The quill carries a tyre reamer in its bearings and slides like a bolt. Datum: reamer axis; x forward from the housing's face.

- Reamer: head 14.4 mm across, x −3.3 to 1.1; shoulder 9.8 mm to x 6.7; then two 8 x 16 x 5 bearings with a 5 mm spacer, to x 21.7. Its point is at x 67.2.
- Driving spindle: 15 mm head, up to x −0.4.
- Supports: an 18.2 mm recess down to x −3.7, and an 18 mm sliding bore from x 0.3 to 13.9.
- Thumb stud: a 4.02 mm peg, 3.5 mm long, at x 4. A 2.5 mm detent ball meets the quill at x 4, 60° round from it.

Moved 4 mm forward, it must clear the housing's face. The reamer's point takes 50 N sideways; thrust goes straight to the spindle. The thumb pushes the stud with up to 100 N. Damp and grit. 25 per year.

The side load sets the bearing seat. With bearing centres 10 mm apart and the point 48 mm ahead, the front bearing sees 50 x 58 / 10 = 290 N. Both outer rings are therefore bonded into one bore of 16.02 mm, cut in the same chucking as the outside so that the two run true.

Stainless 303 turns well and will not rust in the sliding bore. The outside is 17.95 mm and the length 25 mm, so the rear end stands 3.3 mm inside the recess and clears the face by 0.7 mm when moved forward.

At the rear, a collar bored to 15.6 mm surrounds the spindle's head and the reamer's. Between collar and bearings, a web with a 10.5 mm bore is thick enough to hold the stud's peg. A shallow relief in it lets only the outer ring touch. A 2 mm dimple takes the detent ball. The outer edges are broken 0.5 mm to enter their bores.

CAD program (CadQuery, mm):

```python
"""Quill, along z from its rear end, which lies at the brief's x -3.3; +z is forward. Its thumb stud goes in on +x, square to that.

Values named _X are measured along the tool from the housing's rear, 217 behind the brief's datum.
"""

import cadquery as cq

LENGTH = 217
SETBACK = 0.4  # of the spindle's face behind the housing's
SPINDLE_HEAD_D = 15
SMALL_BEARING = (8, 16, 5)  # 688
SPACER_L = 5
BEARINGS_L = 2 * SMALL_BEARING[2] + SPACER_L
END_PLAY = 0.1  # the reaming thrust closes it, and the head bears on the spindle
REAMER_X = LENGTH - SETBACK + END_PLAY  # the back of its head
DOG_L = 3
REAMER_HEAD_L = 1.4
REAMER_JOURNAL_Z = 7
REAMER_GROOVE_Z = REAMER_JOURNAL_Z + BEARINGS_L
QUILL_D, QUILL_EDGE = 18, 0.5
QUILL_RUN_D = QUILL_D - 0.05
QUILL_X = REAMER_X - DOG_L  # its collar stands in the housing's recess
QUILL_L = DOG_L + REAMER_GROOVE_Z
COLLAR_BORE, COLLAR_L, WEB_BORE = SPINDLE_HEAD_D + 0.6, DOG_L + REAMER_HEAD_L + 0.4, 10.5
SEAT_D = SMALL_BEARING[1] + 0.02  # the outer rings are bonded in
LATCH = 30
STUD_X = 221  # thumb stud
PEG_D = 4
DIMPLE_D, DIMPLE_DEEP = 2, 1


def half_section(points):
    """The sketch of a turned piece, from (diameter, z) corners."""
    return cq.Workplane("XZ").polyline([(d / 2, z) for d, z in points]).close()


QUILL_OUTSIDE = [(QUILL_RUN_D - 2 * QUILL_EDGE, 0), (QUILL_RUN_D, QUILL_EDGE), (QUILL_RUN_D, QUILL_L - QUILL_EDGE), (QUILL_RUN_D - 2 * QUILL_EDGE, QUILL_L)]
QUILL_SEAT = [(SEAT_D + 0.4, QUILL_L), (SEAT_D, QUILL_L - 0.2), (SEAT_D, QUILL_L - BEARINGS_L)]
QUILL_RELIEF_D, QUILL_RELIEF_L = 14.5, 0.3  # only the outer ring touches the web
STUD_Z = STUD_X - QUILL_X

web_end = QUILL_L - BEARINGS_L
quill = half_section([
    *QUILL_OUTSIDE, *QUILL_SEAT, (QUILL_RELIEF_D, web_end), (QUILL_RELIEF_D, web_end - QUILL_RELIEF_L),
    (WEB_BORE, web_end - QUILL_RELIEF_L), (WEB_BORE, COLLAR_L), (COLLAR_BORE, COLLAR_L), (COLLAR_BORE, 0),
]).revolve(360, (0, 0, 0), (0, 1, 0))

peg_hole = cq.Workplane("YZ", origin=(0, 0, STUD_Z)).circle(PEG_D / 2).extrude(QUILL_D)
dimple = (
    cq.Workplane("YZ", origin=(QUILL_RUN_D / 2 - DIMPLE_DEEP, 0, STUD_Z))
    .circle(DIMPLE_D / 2)
    .extrude(QUILL_D / 2)
    .rotate((0, 0, 0), (0, 0, 1), LATCH - 90)
)

result = quill.cut(peg_hole).cut(dimple)
```
